Two welded base modules of a robot track meet end to end. On each outer side a splice plate bridges the joint, and this part gives it a threaded seat on one module's wall.

Datum: the joint plane and the wall's lower edge.

1. The wall is mild steel, 10 mm thick and 233 mm high, and must not be pierced.
2. The splice plate is 90 mm high from the lower edge. Its two M10 screws on this side pass through 11 mm holes and stand 25 and 75 mm from the joint, 45 mm up. They reach 11 mm beyond the plate's back.
3. A foot begins 160 mm from the joint. The carriage's lower rollers pass over the pad, 211 mm above the wall's lower edge.
4. When the carriage hits its end stop, the splice pulls with up to 4 kN along the track.
5. Yearly need: 240. The frame is painted.

The screws reach 11 mm past the splice plate and may not touch the wall, so the pad is 12 mm thick and tapped right through. That leaves 1 mm behind each screw and gives an M10 thread 11 mm of grip in S235.

The pad is a plain laser-cut rectangle, 100 × 200 mm, welded to the wall. Its 100 mm width starts at the joint and puts the two threads 25 mm from either edge; the foot is still 60 mm away. The height goes well beyond the 90 mm splice, stays 11 mm below the rollers and lengthens the side weld. Fillets run up the side away from the joint and along the top, 300 mm in all. The other two edges lie flush with the wall's end and lower edge and stay unwelded: a bead at the joint would hold the modules apart.

Friction carries the pull: two screws at about 20 kN with a coefficient of 0.15 hold 6 kN against 4 kN. That holds only on bare steel: paint between the plates creeps and lets such short screws go slack. The lowest 90 mm of the pad's face, its threads, the splice's back and the seats of its screw heads are therefore masked before painting; the pad's face above the splice is painted.

The splice's 11 mm holes leave each screw 0.5 mm to either side. Tapping after cutting keeps within that, but placing the pad by eye does not, so the pads are tacked to the walls with the modules bolted together and the splice screwed on.

The model, in CadQuery:

```python
"""Half pad. x = 0 is its middle, 50 mm from the joint; y = 0 is the wall's lower edge, and z = 0 lies on the wall."""

import cadquery as cq

PAD, PAD_T = 200, 12
SPLICE_H = 90
HALF_PAD_TAPS = [(-25, SPLICE_H / 2), (25, SPLICE_H / 2)]

result = (
    cq.Workplane("XY")
    .box(PAD / 2, PAD, PAD_T, centered=(True, False, False))
    .faces(">Z")
    .workplane(origin=(0, 0, 0))
    .pushPoints(HALF_PAD_TAPS)
    .hole(10)
)
```
